- Passes the drive between two gears inside a robot's forearm, without changing its speed.
- Both neighbours: module 1.25, 28 teeth, 20°, 10 mm wide. Their axes lie 35 mm to either side, in one line.
- It turns on a fixed 8 mm pin, in a drawn cup needle bearing of 8 × 12 × 10 mm.
- Hardened washers guide it at both ends, 12.5 mm apart. The neighbours' teeth lie between 1 and 11.5 mm from the first washer.
- Round chamber, 42 mm across, filled with grease.
- Up to 1.2 N m passes through, at up to 3,750 rpm and in both directions.
- Two in each robot, 800 a year.

With equal gears on both sides at 35 mm, the idler also has 28 teeth. Each tooth works on both flanks in every turn, with up to 1.2/0.0175 = 69 N. That is about 69/(10 × 1.25 × 0.35) = 16 MPa at the root, so the teeth are safe even with full reversal.

The washers set the width. At 12.4 mm the gear has 0.1 mm of end play, and its teeth cover both neighbours completely, so it needs no hub or shoulder.

The needle cup is pressed into a plain 12 mm bore, with 1.2 mm to spare at each end to keep it off the washers. The rim from bore to tooth root is 10 mm thick, stiff enough to hold the thin cup round. I use 16MnCr5, hobbed, case-hardened and honed, because the end faces rub as well as the teeth.

CAD program (FreeCAD, mm):

```python
"""Idler."""

import math
import FreeCAD as App
import Part
from FreeCAD import Vector


def polar(radius, angle):
    return Vector(radius * math.cos(math.radians(angle)), radius * math.sin(math.radians(angle)), 0)


def hub_bore(d):
    """A hub that is pressed on at the bench: N6."""
    return d - 0.012


LEAD_IN = 0.5
NEEDLES_OD = 12
MODULE, TEETH, WIDTH = 1.25, 28, 12.4
Z = Vector(0, 0, 1)


def turned(outside, inside, width):
    """A ring with a chamfer on each edge; its seam lies in a tooth gap."""
    ring = Part.makeCylinder(outside / 2, width).cut(Part.makeCylinder(inside / 2, width))
    rims = [e for e in ring.Edges if isinstance(e.Curve, Part.Circle)]
    return ring.makeChamfer(LEAD_IN, rims).rotated(Vector(), Z, 180 / TEETH)


def backlash(module):
    """What a tooth is thinned by."""
    return 0.025 * module


def tooth_gaps(module, teeth, width):
    """What the hob leaves out of a blank: involute teeth of 20 degrees, the first on +x."""
    pitch_r = module * teeth / 2
    base, root, tip = pitch_r * math.cos(math.radians(20)), pitch_r - 1.25 * module, pitch_r + 1.3 * module

    def involute(r):
        angle = math.acos(min(base / r, 1))
        return math.degrees(math.tan(angle) - angle)

    def half(r):
        return 90 / teeth + math.degrees(backlash(module) / 2 / pitch_r) - involute(pitch_r) + involute(r)

    left = [polar(r, half(r)) for r in (root, base, pitch_r, tip)]
    right = [polar(r, -half(r)) for r in (root, base, pitch_r, tip)]
    gap = Part.Wire([
        Part.LineSegment(left[0], left[1]).toShape(),
        Part.Arc(left[1], left[2], left[3]).toShape(),
        Part.LineSegment(left[3], right[3]).toShape(),
        Part.Arc(right[3], right[2], right[1]).toShape(),
        Part.LineSegment(right[1], right[0]).toShape(),
        Part.LineSegment(right[0], left[0]).toShape(),
    ])
    one = Part.Face(gap).extrude(Z * width)
    return [one.rotated(Vector(), Z, (180 + 360 * k) / teeth) for k in range(teeth)]


def tip_d(module, teeth):
    return module * (teeth + 2)


blank = turned(tip_d(MODULE, TEETH), hub_bore(NEEDLES_OD), WIDTH)

result = blank.cut(tooth_gaps(MODULE, TEETH, WIDTH))
Part.show(result)
```
